- Where a servo's lead leaves the case, this part keeps out dust and splashes and stops a pull from reaching the solder joints.
- Datum: centre of a notch in the case wall, at the outer face.
- Notch: 5.6 mm wide, 2.6 mm high, through a 1.3 mm wall. It is open at the top until the next case layer closes it.
- Lead: three cores side by side, 3.9 x 1.3 mm, straight through the centre.
- Inside the wall there are 8 mm between two ribs, and the case's floor lies 2 mm below the datum.
- Outside, nothing may rise more than 3 mm above the datum, or the servo won't tilt into its frame.
- Oil mist, wet grass, vibration, a lead that is bent often.
- 10,000 a year.

The notch closes only when the case does, and that can do the clamping. I make the neck 2.9 mm high for the 2.6 mm notch. Closing the case squeezes it by 0.3 mm onto the lead, which gives both seal and strain relief without another piece.

NBR stands oil and is soft enough for this. It is compression moulded, parted along its middle, with a blade drawn out to leave the 3.9 x 1.3 mm slot.

Inside the wall a flange of 7.2 x 3.6 mm, 1 mm thick, overlaps the notch by 0.8 mm at each side, so a pull on the lead can't draw it out. It fits between the ribs with 0.4 mm to spare on each side, and clears the floor by 0.2 mm.

Outside, a boot 2.5 mm long tapers at 6 degrees and keeps the lead from bending sharply over the wall's edge. It rises 1.8 mm above the centre, well under the limit for tilting the servo in.

The part in CadQuery (millimetres):

```python
"""Grommet. Along x, with its origin in the outer face of the case wall."""

import cadquery as cq

SLEEVE_WALL = 1.3
NOTCH_W, NOTCH_H = 5.6, 2.6  # for the grommet; so low that the servo tilts into a bay of 40.5 x 20.5
CORE_D = 1.3
GROMMET_FLANGE, GROMMET_W, GROMMET_H, BOOT_L, BOOT_DRAFT = 1, 7.2, 3.6, 2.5, 6
GROMMET_SQUEEZE = 0.3  # the cover presses the neck onto the lead: its strain relief


lead_slot = cq.Workplane("YZ").slot2D(3 * CORE_D, CORE_D).extrude(BOOT_L, both=True)

outline = cq.Sketch().rect(GROMMET_W, GROMMET_H).vertices().fillet(1).reset()

boot = cq.Workplane("YZ").placeSketch(outline).extrude(BOOT_L, taper=BOOT_DRAFT)
neck = cq.Workplane("YZ").rect(NOTCH_W, NOTCH_H + GROMMET_SQUEEZE).extrude(-SLEEVE_WALL)
flange = (
    cq.Workplane("YZ")
    .workplane(offset=-SLEEVE_WALL)
    .placeSketch(outline)
    .extrude(-GROMMET_FLANGE)
)

grommet = boot.union(neck).union(flange).cut(lead_slot)

result = grommet
```
